- Shades a forward camera behind a dark window high in a van's nose, and keeps running water off its view.
- Datum: the camera's axis, level; x across, z up.
- The window's eye is a trapezoid, 2 smaller all round than the corners (±36, 33) and (±46, -33).
- The window leans back 15°. On the axis its face is 18 in front of the lens.
- Clear view needed: 40° to each side and 30° down.
- Room: from z = -51 to z = 47, inside the nose panel's slot.
- No screws through the window. Sun, rain, brushes.
- 20 a year.

A rim round the eye can do both jobs, and it has to sit on a leaning, slightly curved window. I sinter it in black PA12, so the foot takes the window's shape directly and needs no paint. It is bonded on, since screws are ruled out.

The ring is 6 wide, which is the bonding face, and starts 3 outside the eye's edge, so adhesive doesn't creep into the view. It reaches 40 below the axis and, with its lip, 43 above, inside the slot.

It stands 22 forward. Its front edge is then about 40 ahead of the lens with 42 clear to each side, or 46°. Downward, the leaning window carries the lower edge further out: 34 below at about 50 ahead, 34°. Much more depth would cut into the view below. The corners are rounded.

From a plain level top, running water would spill over the front edge, 31 ahead of the lens, and drip through the view onto the lower wall, which reaches from 28 to 50 ahead. So the top has a lip along its front edge and round both upper corners, 3 high and 3 thick. The water stays behind it and leaves down the sides, where the front edge runs forward, away from it. Rain that blows in leaves the lower wall through a drain notch against the window, 8 wide and about as long; the adhesive stops short of the notch.

The model, in FreeCAD:

```python
"""Slot camera hood, drawn where it sits on the van: z = 0 is the road, the nose points to -y, and the camera's axis lies at x = 0, z = 1805, with the lens at y = -652."""

import math
import FreeCAD as App
import Part
from FreeCAD import Vector

X, Y, Z = Vector(1, 0, 0), Vector(0, 1, 0), Vector(0, 0, 1)
ROOF_Z = 2130
SKIN = 4
BOND = 0.15
NOSE_ROWS = [(150, -935), (700, -935), (1030, -922), (1200, -862), (1320, -805), (1860, -660), (2200, -570)]  # z, y of the centre line
NOSE_R = 3500
SHOULDER_WIDE, BROW_LONG, SHOULDER_HIGH = 200, 440, 230
SLOT_EYE = [(-36, 1838), (36, 1838), (46, 1772), (-46, 1772)]


def flip(point):
    """A point of the left side, taken to the right."""
    return Vector(-point.x, point.y, point.z)


def knee(t, half):
    """0 before the knee and t after it, rounded over half to each side."""
    return 0 if t <= -half else t if t >= half else (t + half) ** 2 / (4 * half)


def ramp(t, wide, half):
    """A bevel that rises from 0 to 1 over wide, with both its edges rounded."""
    return (knee(t, half) - knee(t - wide, half)) / wide


def through(rows, t, half=60):
    """Straight lines through rows, with rounded knees."""
    value, slope = rows[0][1], 0
    for k, ((t0, v0), (t1, v1)) in enumerate(zip(rows, rows[1:])):
        rate = (v1 - v0) / (t1 - t0)
        value, slope = value + (rate - slope) * (knee(t - t0, half) if k else t - t0), rate
    return value


def blend(a, b, ra, rb):
    """Distance outside two faces that an elliptic fillet joins."""
    u, v = 1 + a / ra, 1 + b / rb
    if u <= 0 or v <= 0:
        return a if u > v else b
    q = math.hypot(u, v)
    return (q - 1) * q / math.hypot(u / ra, v / rb)


def outside(x, y, z):
    """About how far a point near the slot lies outside the body."""
    nose = through(NOSE_ROWS, z) + x * x / (2 * NOSE_R) - y
    return blend(nose, z - ROOF_Z, SHOULDER_WIDE + (BROW_LONG - SHOULDER_WIDE) * ramp(-y - 100, 450, 150), SHOULDER_HIGH)


def reach(start, way, t=0.0):
    """How far along a ray the body's surface lies."""
    (x, y, z), (i, j, k) = start, way
    rate, gap = 1, outside(x + t * i, y + t * j, z + t * k)
    for _ in range(60):
        if abs(gap) < 1e-5:
            break
        step = max(-80, min(80, -gap / rate))
        t, last = t + step, gap
        gap = outside(x + t * i, y + t * j, z + t * k)
        rate = max((gap - last) / step, 0.1)
    return t


def spot(start, way):
    return start + way * reach(start, way)


def front(x, z):
    return spot(Vector(x, -450, z), Vector(0, -1, 0))


def normal(point):
    return Vector(*[outside(*(point + d * 0.1)) - outside(*(point - d * 0.1)) for d in (X, Y, Z)]).normalize()


def seam(a, b):
    """Points of the line on the body from a to b."""
    way, count = normal(a) + normal(b), max(3, round((b - a).Length / 45))
    most = max(abs(w) for w in way)
    way = Vector(*[0 if abs(d) < 0.01 and abs(w) < most else w for w, d in zip(way, b - a)]).normalize()
    return [spot(a + (b - a) * (k / count), way) for k in range(count + 1)]


def grown(points, by):
    """A polygon with each side moved outward."""
    ring, out = [Vector(x, y, 0) for x, y in points], []
    by *= -1 if sum(a.cross(b).z for a, b in zip(ring, ring[1:] + ring[:1])) > 0 else 1
    for a, p, b in zip(ring[-1:] + ring, ring, ring[1:] + ring[:1]):
        u, v = Z.cross(p - a).normalize(), Z.cross(b - p).normalize()
        q = p + (u + v) * (by / (1 + u.dot(v)))
        out.append((q.x, q.y))
    return out


def surface(loop, pull, step, depth, margin=30, eye=800):
    """The body's surface round a loop, at a depth under the outside: a loft through sections that lie step apart."""
    points = [p for a, b in zip(loop, loop[1:] + loop[:1]) for p in seam(a, b)]
    middle = sum(points, Vector()) * (1 / len(points))
    origin = Vector(*[round(v) for v in middle])
    z_dir = Vector(*pull).normalize()
    x_dir = Z.cross(z_dir).normalize()
    y_dir = z_dir.cross(x_dir)

    seen = []
    for p in points:
        d = p - origin
        scale = eye / (d.dot(z_dir) + eye)
        seen.append((d.dot(x_dir) * scale, d.dot(y_dir) * scale))
    spans = [(min(values) - margin, max(values) + margin) for values in zip(*seen)]
    us, vs = [[step * k for k in range(math.floor(a / step) - 1, math.ceil(b / step) + 2)] for a, b in spans]

    start, grid, t = origin - z_dir * eye, [], eye
    for v in vs:
        row = []
        for u in us:
            way = (x_dir * u + y_dir * v + z_dir * eye).normalize()
            t = reach(start, way, t)
            row.append(start + way * t)
        grid.append(row)

    sections = []
    for below, row, above in zip(grid, grid[1:], grid[2:]):
        sunk = []
        for left, p, right, down, up in zip(row, row[1:], row[2:], below[1:], above[1:]):
            sunk.append(p - (right - left).cross(up - down).normalize() * depth)
        curve = Part.BSplineCurve()
        curve.interpolate(Points=sunk, Parameters=[float(k) for k in range(len(sunk))])
        sections.append(Part.Wire([curve.toShape()]))
    return Part.makeLoft(sections, False, False, False, 8).Faces[0]


def nose_prism(points, grow, floor_y):
    """An outline on the nose, grown all round and drawn forward from floor_y."""
    corners = [Vector(x, floor_y, z) for x, z in grown(points, grow)]
    prism = Part.Face(Part.makePolygon(corners + corners[:1])).extrude(Vector(0, -300, 0))
    return prism.makeFillet(max(9 + grow / 2, 3), [e for e in prism.Edges if e.BoundBox.YLength > 150])


def layer(face, y0, y1):
    """The space between two copies of a face, moved along y by y0 and y1."""
    return face.translated(Vector(0, y0, 0)).extrude(Vector(0, y1 - y0, 0))


def bezel(face, points, grow, wide, high):
    """A printed rim that is bonded round a window, on the outside."""
    outer = nose_prism(points, grow, -620).common(layer(face, -BOND, -high))
    return outer.cut(nose_prism(points, grow - wide, -620))


def block(xs, ys, zs):
    """A box between two values on each axis."""
    return Part.makeBox(*[abs(b - a) for a, b in (xs, ys, zs)], Vector(min(xs), min(ys), min(zs)))


LIP, LIP_FOOT_Z = 3, 1830  # the lip's height and thickness; it ends just under the upper corners
DRAIN = (-4, 4), (-689, -670), (1760, 1775)  # the notch through the lower wall, against the window

window_top, window_foot = front(315, 1872), front(262, 1738)
window = surface([window_top, window_foot, flip(window_foot), flip(window_top)], (0, -1, 0.28), 25, SKIN + BOND)

# The rim is drawn out to its lip all round, then cut back to 6 wide behind the lip and below its ends
rim = bezel(window, SLOT_EYE, 7 + LIP, 6 + LIP, 22)
behind = nose_prism(SLOT_EYE, 20, -620).common(layer(window, LIP - 22, LIP))
waste = behind.fuse(block((-80, 80), (-720, -620), (1740, LIP_FOOT_Z))).cut(nose_prism(SLOT_EYE, 7, -620))
result = rim.cut(waste).cut(block(*DRAIN)).removeSplitter()
Part.show(result)
```
